A laser scanner looks out through a slot between a robot's base and its cabinet. Four of these pieces hold the slot open.

- Clear height between the two steel plates: 13 mm.
- An M6 screw passes through each and clamps both plates, with about 8 kN.
- Each carries up to 330 N from the cabinet's weight and a push at its top.
- The nearest pair stands 175 mm from the scanner, in its plane of light. They should hide little of the view and throw back little of the beam.
- Indoors, wiped with damp cloths, and open to the disinfectant mist that the robot blows into the room.
- 800 a year.

Two wishes pull against each other: a thick post seats well under the screw, and a thin one hides less. A bar of 15.9 mm settles it. At 175 mm it shades 5.2 degrees, and its end face, about 140 mm² after the broken edges, takes the screw's 8 kN at 57 MPa. The cabinet's 330 N hardly adds to that.

The piece is a plain ring, 13 mm long with a 6.6 mm bore, drilled, parted and faced on a lathe from bar of stainless steel 316. Faced ends keep the slot even.

It is blackened, because bright steel this close would dazzle the scanner. Blackening adds next to no thickness, but it protects only lightly against damp, and in the mist a ring of free-cutting steel would rust under it. Hence the stainless steel, which is blackened by a process for stainless; the usual bath for plain steel wouldn't colour it. The 57 MPa is well within its yield of about 200 MPa.

The part in build123d (millimetres):

```python
"""Gap spacer, of stainless steel 316, blackened by a process for stainless."""

from build123d import *

CLEAR = {3: 3.4, 4: 4.5, 5: 5.5, 6: 6.6}
SCAN_GAP = 13
SPACER_D = 15.875


def turned(*points):
    """The half section of a turned piece, from (radius, z) points."""
    with BuildSketch() as section:
        with BuildLine():
            Polyline(*points, close=True)
        make_face()
    return section.sketch


def rod_section(diameter, length, bore=0.0):
    """A length of bar with broken edges."""
    r = diameter / 2
    return turned((bore / 2, 0), (r - 0.5, 0), (r, 0.5), (r, length - 0.5), (r - 0.5, length), (bore / 2, length))


def gap_spacer_section():
    return rod_section(SPACER_D, SCAN_GAP, CLEAR[6])


with BuildPart() as spacer:
    revolve(Plane.XZ * gap_spacer_section(), Axis.Z)

result = spacer.part
```
